Please design the palm that joins two soft fingers to a robot arm; we need 20 a year, indoors. The datum is the apex, the line where its two underside seats meet. Each seat slopes 20° below horizontal.

Above, the arm's adapter has a pocket for a 10.5 mm boss, its floor 13 mm and its lower face 7 mm above the apex. An M4 screw projects 14 mm down from that floor and is tightened to 300 N.

Below, a finger mount 27 mm wide bears on each seat from 9.5 to 20 mm from the apex. Two M2 × 10 screws hold it, 15 mm from the apex and 21 mm apart. Their nuts lie 3 to 4.6 mm below the seat. Each finger pulls 32 N outward along the seat and 15 N away from it, acting 21.5 mm below the seat and 25 mm from the apex.

The fingers try to pry the wings open, so the palm is a plain roof of PETG, filament printed on its side: the wings then bend along the layers.

About a mount's outer edge the pull makes 32 × 21.5 − 15 × 5 = 613 N mm, so the screws, 5 mm in, carry 123 N together. The edge pushes back with 108 N. At the screw holes that and the outward pull give 540 + 80 N mm on a section 22.2 mm wide. At 5 mm thick it sees 7 MPa, and the M2 × 10 screws still pass right through their nuts. A 12 mm radius rounds the ridge above and below.

The M4 screw pulls on a lock nut in a hexagon pocket, because a plastic thread would creep. The pocket's shoulder is 4 mm above the apex. That leaves 9 mm of plastic in compression and 5 mm of screw, the nut's full height. The boss's top has about 24 mm² after its edges are rounded, so it sees 13 MPa.

The model, in CadQuery:

```python
"""Palm. A roof with one seat under each wing. Its origin is the apex of the seats."""

from math import cos, radians, sin, tan
import cadquery as cq

FIT = 0.2  # across the flats, between the nut and its pocket
LEAD_IN = 0.5
MOUTH_EDGE = 0.3  # the lead-in of small holes
SLOPE = 20  # each wing, below the horizontal
WING_L = 20
PALM_T = 5
PALM_W = 27
RIDGE_R = 12
PALM_EDGE = 0.4
BOSS_D = 10.5
BOSS_TOP = 13  # above the apex of the two seats
BOSS_EDGE_R = 1.5
BOSS_FOOT_R = 0.5
MOUNT_HOLE = 4.5  # ISO 273 medium fit for the arm's M4 screw
MOUNT_SHOULDER = 4  # above the apex: the mounting nut pulls up against it
SCREW_X, SCREW_Y = -5, 10.5
SCREW_HOLE = 2.4  # ISO 273 medium fit for M2
MOUNT_NUT_AF = 7
SCREW_SPOTS = [(SCREW_X, -SCREW_Y), (SCREW_X, SCREW_Y)]


def nut_pocket(af, depth):
    """Room for a captive nut, from its shoulder downward, with a lead-in."""
    flats = af + FIT
    mouth_h = 3 * MOUTH_EDGE
    mouth_flats = flats + 2 * mouth_h * tan(radians(30))
    pocket = cq.Workplane("XY").polygon(6, flats / cos(radians(30))).extrude(MOUTH_EDGE - depth)
    mouth = (
        cq.Workplane("XY", origin=(0, 0, MOUTH_EDGE - depth))
        .polygon(6, flats / cos(radians(30)))
        .workplane(offset=-mouth_h)
        .polygon(6, mouth_flats / cos(radians(30)))
        .loft(ruled=True)
    )
    return pocket.union(mouth)


slope_cos, slope_sin = cos(radians(SLOPE)), sin(radians(SLOPE))
seat_end = (WING_L * slope_cos, -WING_L * slope_sin)
roof_end = (seat_end[0] + PALM_T * slope_sin, seat_end[1] + PALM_T * slope_cos)
ridge_z = PALM_T / slope_cos

palm = (
    cq.Workplane("XZ")
    .polyline(
        [
            (0, 0),
            seat_end,
            roof_end,
            (0, ridge_z),
            (-roof_end[0], roof_end[1]),
            (-seat_end[0], seat_end[1]),
        ]
    )
    .close()
    .extrude(PALM_W / 2, both=True)
    .edges(cq.selectors.BoxSelector((-1, -1, -1), (1, 1, ridge_z + 1)))
    .fillet(RIDGE_R)
    .faces("|Y")
    .edges()
    .chamfer(PALM_EDGE)
)

# Boss
palm = (
    palm.union(cq.Workplane("XY").circle(BOSS_D / 2).extrude(BOSS_TOP))
    .edges(cq.selectors.BoxSelector((-6, -6, 3), (6, 6, 6), boundingbox=True))
    .fillet(BOSS_FOOT_R)
    .edges(">Z")
    .fillet(BOSS_EDGE_R)
    .faces(">Z")
    .workplane(origin=(0, 0, BOSS_TOP))
    .cskHole(MOUNT_HOLE, MOUNT_HOLE + 2 * MOUTH_EDGE, 90)
)

# Pocket of the mounting nut
palm = palm.cut(
    nut_pocket(MOUNT_NUT_AF, MOUNT_SHOULDER + 2 * LEAD_IN)
    .rotate((0, 0, 0), (0, 0, 1), 90)
    .translate((0, 0, MOUNT_SHOULDER))
)

wing_top = cq.Plane(
    origin=(roof_end[0], 0, roof_end[1]),
    xDir=(slope_cos, 0, -slope_sin),
    normal=(slope_sin, 0, slope_cos),
)
screws = cq.Workplane(wing_top).pushPoints(SCREW_SPOTS).circle(SCREW_HOLE / 2).extrude(-2 * PALM_T)
for turn in (0, 180):
    palm = palm.cut(screws.rotate((0, 0, 0), (0, 0, 1), turn))

result = palm
```
